We need a cross member for the front of a small indoor robot's body, one a year. It holds the two side panels apart and gives the rear edge of the nose cover something to fasten to.

Take the body's centreline and the cover's upper surface as datums. The side panels are 3 mm sheet, with inner faces 85 mm either side of the centreline. An M3 x 10 screw comes in through each, 6 mm below the datum surface. The cover is 2 mm sheet. Two M3 x 10 screws come down through it, 30 mm either side of the centreline and in the same upright plane as the side screws.

The loads are a hand pressing on the cover and the screws' own pull. The cover comes off now and then for service, and nobody can reach a nut behind it.

With no room for nuts, the bar itself has to hold the threads. I saw it from 8 mm square acetal, 170 mm long, which just fills the space between the panels. Acetal taps cleanly and is strong enough for a hand's load.

The cover's underside is 2 mm below the datum and the side screws are 6 mm below it, so an 8 mm bar touches the cover with its end threads exactly central.

Each end is tapped M3, 9 mm deep; the side screws reach 7 mm in. The two cover holes are tapped right through, 55 mm from each end. Those screws reach 8 mm, so they use the full thickness and end flush with the underside. An M3 thread in the middle of the section leaves 2.5 mm of plastic on either side.

CAD program (OpenSCAD, mm):

```openscad
// Nose bar, drawn along Z from one end: the body's centreline is at Z = 85, Y is up, and the cover's upper surface is at Y = 6.

$fn = 96;

PLATE = 3; // acrylic and ABS sheet
BAR = 8;
PITCH = 0.5; // M3
HALF = 88; // half the shell's width
INNER = HALF - PLATE;
NOSE_SCREW_X = 30;

d = 3;
depth = 9;
length = 2 * INNER;
eps = 0.01;

// Blind tapped hole, going up from the origin: thread, tapping drill and drill point
module end_tap() {
    r = d / 2;
    core = (d - PITCH) / 2;
    full = depth + 4 * PITCH;
    rotate_extrude()
        polygon([
            [0, -eps], [r, -eps], [r, depth], [core, depth],
            [core, full], [0, full + 0.6 * core]
        ]);
}

// Tapped hole through the bar along Y
module cross_tap() {
    rotate([90, 0, 0])
        cylinder(d = d, h = BAR + 2 * eps, center = true);
}

difference() {
    translate([-BAR / 2, -BAR / 2, 0])
        cube([BAR, BAR, length]);

    end_tap();
    translate([0, 0, length])
        rotate([180, 0, 0])
            end_tap();

    for (side = [-1, 1])
        translate([0, 0, INNER + side * NOSE_SCREW_X])
            cross_tap();
}
```
